Two upright fins give a wooden toy car its look of a small jet, and children will pick the 110 g car up by them. Each stands on a 3 mm plywood plate, in two slots of 2.92 x 9.92 mm whose centres lie 57 and 82 mm behind the point where the plate's two leading edges would meet, 1.5 mm ahead of its rounded nose; the wood under it runs from 40 to 110 mm behind the same point. The slots' width is for sheet that measures 3.00 mm: it is cut 0.08 mm under the measured thickness of each batch. The middle of each fin's thickness lies 38.5 mm to the side of the car's middle. A child of eight presses it in by hand, without glue, and it may rise up to 53 mm above the plate. 100,000 a year, for indoor use.

The slots' width follows the measured thickness of each batch of sheet, so I laser cut the fin from the same batch of 3 mm plywood as the plate. Two tabs, 10 mm long, are 0.08 mm over their slots in length and thickness. Each tab end also has a barb that stands out 0.2 mm and crushes as it goes in, then tapers to a narrower tip so that a child can start it by hand. Lifting the car by one fin pulls with only 1.1 N. If the car is held level, its weight also bends the tabs sideways with 1.1 x 38.5 = 42 N mm. Over their two roots of 10 x 3 mm that is 1.4 MPa, and thin birch plywood bears about 10 MPa even across its face grain. The force to press it in needs a trial with children.

The front edge rises at about 37 degrees to a peak 31 mm above the plate, and the top falls to 26 mm at the rear, which gives the swept look well inside the height allowed. The front corner is rounded to 4 mm and the two upper ones to 1 mm, because hands will meet them.

The model, in FreeCAD:

```python
"""Fin. Flat: x is the distance behind the point where the plate's leading edges would meet, y the height above the plate."""

import math

import FreeCAD as App
import Part
from FreeCAD import Vector

PLY = 3.0
TAB_BARB = 0.2  # on each end of a tab, drawn as cut and crushed as it goes in
FIN_NOSE, FIN_NOSE_R, FIN_HEEL = 39.0, 4.0, 92.0
FIN_PEAK, FIN_TOP_REAR = (72.5, 31.0), (97.0, 26.0)
FIN_TABS, FIN_TAB_L = (57.0, 82.0), 10.0


def tab(length):
    """A tenon below y = 0, with a barb on each end that runs out into a lead-in."""
    end = [(length / 2, 0), (length / 2, -1.2), (length / 2 + TAB_BARB, -1.6), (length / 2 - 0.3, -PLY)]
    return [Vector(-x, y, 0) for x, y in end] + [Vector(x, y, 0) for x, y in end[::-1]]


centre = Vector(FIN_NOSE + FIN_NOSE_R, FIN_NOSE_R, 0)
to_peak = Vector(*FIN_PEAK, 0) - centre
slope = math.atan2(to_peak.y, to_peak.x) - math.asin(FIN_NOSE_R / to_peak.Length)
toe = Vector(centre.x - FIN_NOSE_R / math.tan(slope / 2), 0, 0)

side = [toe]
for x in FIN_TABS:
    side += [Vector(x, 0, 0) + p for p in tab(FIN_TAB_L)]
side += [Vector(FIN_HEEL, 0, 0), Vector(*FIN_TOP_REAR, 0), Vector(*FIN_PEAK, 0), toe]
part = Part.Face(Part.makePolygon(side)).extrude(Vector(0, 0, PLY))

# the edges through the ply have their centres at half its thickness
nose = [e for e in part.Edges
        if abs(e.CenterOfMass.z - PLY / 2) < 0.01 and e.CenterOfMass.x < FIN_NOSE]
part = part.makeFillet(FIN_NOSE_R, nose)
top = [e for e in part.Edges
       if abs(e.CenterOfMass.z - PLY / 2) < 0.01 and e.CenterOfMass.y > FIN_TOP_REAR[1] - 0.1]
part = part.makeFillet(1.0, top)

result = part
Part.show(result)
```
